A palletizing robot turns on a ductile-iron swivel plate, and this piece stops it just past a full turn. It sits in a pocket in the plate's underside, 334 mm from the swivel axis, 40 mm along the radius, 56 mm across it and 10 mm deep, with 10 mm corner radii. In the middle of the pocket's floor the plate has an M16 tapped hole, 27 mm deep. Below the plate it must catch a sliding block whose top runs 2 mm under the plate, and it must pass over fixed lugs whose tops lie 25 mm under it. In a crash the block pushes back across the radius with about 118 kN. It has to come off from below with the robot standing. 200 are needed a year.

The blow should go into the pocket's wall and not into a screw, so the dog is a plain block that fills the pocket with 0.1 mm of play. It hangs 22 mm below the plate: that gives 20 mm of contact with the sliding block and clears the lugs by 3 mm.

C45 flat bar, milled in two set-ups, is enough. At the plate's face the section less the screw hole is about 1,905 mm², so shear is 118,000 / 1,905 = 62 MPa. The pocket's wall is the weak place. Over 40 × 10 mm it sees about 300 MPa, near the yield of ductile iron, so a full crash may mark it.

The force acts about 17 mm below the pocket's middle and tries to tip the dog with 2.0 kN m. One M16 screw in the centre holds that down with about 72 kN. Its head is sunk 17 mm from below, so one screw frees the piece.

The part in CadQuery (millimetres):

```python
"""Swivel dog."""

import cadquery as cq

WIDE_PLAY = 0.1
CLEAR = {3: 3.4, 4: 4.5, 5: 5.5, 6: 6.6, 8: 9, 10: 11, 12: 13.5, 16: 17.5, 20: 22}  # clearance holes
SINK = {6: 11, 8: 15, 10: 18, 12: 20, 16: 26}  # counterbores

S_DOG = (40, 56, 10)
S_DOG_H = 22
S_DOG_SUNK = 10


def make_swivel_dog():
    """z = 0 lies under the swivel plate, whose pocket takes the blow. One screw from below frees it."""
    length, width, r = S_DOG
    size = 16
    return (
        cq.Workplane("XY", origin=(0, 0, -S_DOG_H))
        .box(length - WIDE_PLAY, width - WIDE_PLAY, S_DOG_H + S_DOG_SUNK, centered=(True, True, False))
        .edges("|Z")
        .fillet(r - WIDE_PLAY / 2)
        .faces("<Z")
        .workplane(origin=(0, 0, -S_DOG_H))
        .cboreHole(CLEAR[size], SINK[size], size + 1)
    )


result = make_swivel_dog()
```
